In a solenoid whose armature runs in oil, this part joins the fixed pole to the steel tube behind it. It must force the magnetic flux to cross the working gap inside rather than go round it.

Measured from the pole's shoulder: the pole has a 13.15 mm nose, 4.4 mm long, that enters the part. The tube's shoulder stands at 10 mm, with a lip of 14.2 mm outside diameter reaching 1 mm back toward the pole. Pole and tube are both 15.9 mm outside. An armature of 12.95 mm slides within.

The coil case, with a 16 mm hole, must slide over the finished assembly. Both joints are permanent and oil-tight at 150 bar. 3,000 a year.

Flux would take any magnetic bridge round the gap, so the sleeve is stainless steel 304, turned from bar and laser welded to both neighbours.

It fills the 10 mm between the shoulders. Outside it measures 15.9 mm, like pole and tube, so the case slides over all three. Its 13.2 mm bore fits the pole's nose and clears the armature. A counterbore of 14.25 mm, 1.05 mm deep, takes the tube's lip and centres the two before welding.

The outer edges have 0.5 mm chamfers, in which the weld beads lie and can be dressed flush.

Apart from the chamfers, which the welds fill, the wall is thinnest over the lip, 0.825 mm. Even without the lip's help, 150 bar causes 15 × 14.25 / (2 × 0.825) = 130 MPa there.

The part in CadQuery (millimetres):

```python
"""Sleeve. Non-magnetic, so that the flux crosses the working gap; laser welded, first to the tube, then to the pole."""

import cadquery as cq

TUBE_D = 16
TUBE_BORE = 13
TUBE_FROM = 22
SLEEVE_FROM = 12
WELD_PLAY = 0.2
REGISTER, WELD_VEE = (14.2, 1), 0.5  # the tube's lip centres the sleeve; the beads lie in chamfers and are dressed flush
SLEEVE_BORE = TUBE_BORE + WELD_PLAY
SLIP = 0.05

result = (
    cq.Workplane("XY")
    .circle((TUBE_D - 2 * SLIP) / 2)
    .extrude(TUBE_FROM - SLEEVE_FROM)
    .edges("%CIRCLE")
    .chamfer(WELD_VEE)
    .faces(">Z")
    .workplane()
    .cboreHole(SLEEVE_BORE, REGISTER[0] + SLIP, REGISTER[1] + SLIP)
)
```
